Hold a micro servo down in its cradle, and stop its link from slipping off the crank pins. Origin: midway between two screw bosses, on their tops; x along the servo's shaft, y to the rear, z up.

The bosses are at y ±6.8, with 1.1 mm pilot holes. The servo is 8.2 mm wide in y and centred there. It reaches from x −14.6 to 1.8, with its top at z 9.1, and a foam pad below pushes it up. Its 4.2 mm shaft leaves toward +x at z 5. The link runs in the plane x 3.85 to 5.2 and can only come off toward −x, after 1.45 mm. The crank pins end at x 3.75, and the servo can shift 0.1 mm either way along x. Its 3.8 mm eye swings from y 4.2 to −4.2, at z 9.2 to 11. The link pulls the servo along y with up to 5 N. A wall leans from y −8.75 at z 0 to −8.65 at z 10, and sockets hang at z 14.6. Behind the servo, up to x −3.1, the wall of the battery plug's pocket leans from y 5.47 at z 0 to 5.55 at its top, z 9. It goes in from above, last. 100,000 a year.

One piece can do both jobs, because the link runs just past the servo's end.

The clamp is a saddle, injection moulded in ABS. Its roof lies on the servo's top at z 9.1, so the foam always presses the servo against a hard face, and its sides stand 0.1 mm off the servo and take the pull along y. Two 1.2 mm ears carry the screws. The saddle is open at both ends, which lets the shaft out and lets the mould's core rise straight into it.

It runs on past the servo to x 3.4. The link can then shift only 0.45 mm inward, and it needs far more to leave its pins. When the eye swings forward to y −4.2 it passes the edge of the saddle, so a 1 mm fin extends the end face to y −8.6 there. The top is at z 10.3, clear of the sockets.

Saddle and fin end 0.35 mm short of the servo's crank pin. The clamp can sit 0.15 mm off on its screws (1.4 mm in 1.7 mm holes) and the servo 0.1 mm, so with a gap of only 0.1 mm the pin could rub as it swings. Now 0.1 mm is left at worst. With all that play the link can shift 0.7 mm inward, still well short of 1.45 mm.

The model, in CadQuery:

```python
"""Servo clamp. A saddle over the servo, whose end and fin keep the link on both pins; z = 0 under its ears."""

from math import radians, tan
import cadquery as cq

WALL = 1.2
DRAFT = 1
BOSS_DRAFT = 0.5
SMALL_SCREW = dict(d=1.4, head=(2.7, 1.15), pilot=1.1, clear=1.7, boss=3.2, bore=3.1)
TILT_Z = 27
SERVO_W = 8.2
SERVO_TOP = TILT_Z + SERVO_W / 2
CRANK_X = 14.75
CLAMP_X, CLAMP_W, CLAMP_Z, CLAMP_REACH, CLAMP_SADDLE = 11, 5, 22, 6.8, (2.8, CRANK_X - 0.35)  # clears the crank pin by more than the play of clamp and servo


def rib(x0, x1, y0, y1, z0, z1, draft=BOSS_DRAFT):
    """A rib or rectangular core from z0 to z1, of the given plan at its tip z1."""
    grow = abs(z1 - z0) * tan(radians(draft))
    return (
        cq.Workplane("XY", origin=((x0 + x1) / 2, (y0 + y1) / 2, z0))
        .rect(abs(x1 - x0) + 2 * grow, abs(y1 - y0) + 2 * grow)
        .workplane(offset=z1 - z0)
        .rect(abs(x1 - x0), abs(y1 - y0))
        .loft(ruled=True)
    )


def clamp_throat():
    return rib(-CLAMP_X, CLAMP_X, -SERVO_W / 2 - 0.1, SERVO_W / 2 + 0.1, -1, SERVO_TOP - CLAMP_Z)


half, high, reach = SERVO_W / 2 + 0.1, SERVO_TOP - CLAMP_Z, CLAMP_REACH + 1.7
inner, outer = (x - CLAMP_X for x in CLAMP_SADDLE)

screw_holes = (
    cq.Workplane("XY")
    .pushPoints([(0, side * CLAMP_REACH) for side in (1, -1)])
    .circle(SMALL_SCREW["clear"] / 2)
    .extrude(WALL)
)

clamp = (
    rib(-CLAMP_W / 2, CLAMP_W / 2 + 0.5, -reach, reach, 0, WALL, DRAFT)
    .union(rib(inner, outer, -half - 1.1, half + 1.1, 0, high + WALL))
    .union(rib(outer - 1, outer, -reach - 0.1, -half, 0, high + WALL))
    .cut(clamp_throat())
    .cut(screw_holes)
)

result = clamp
```
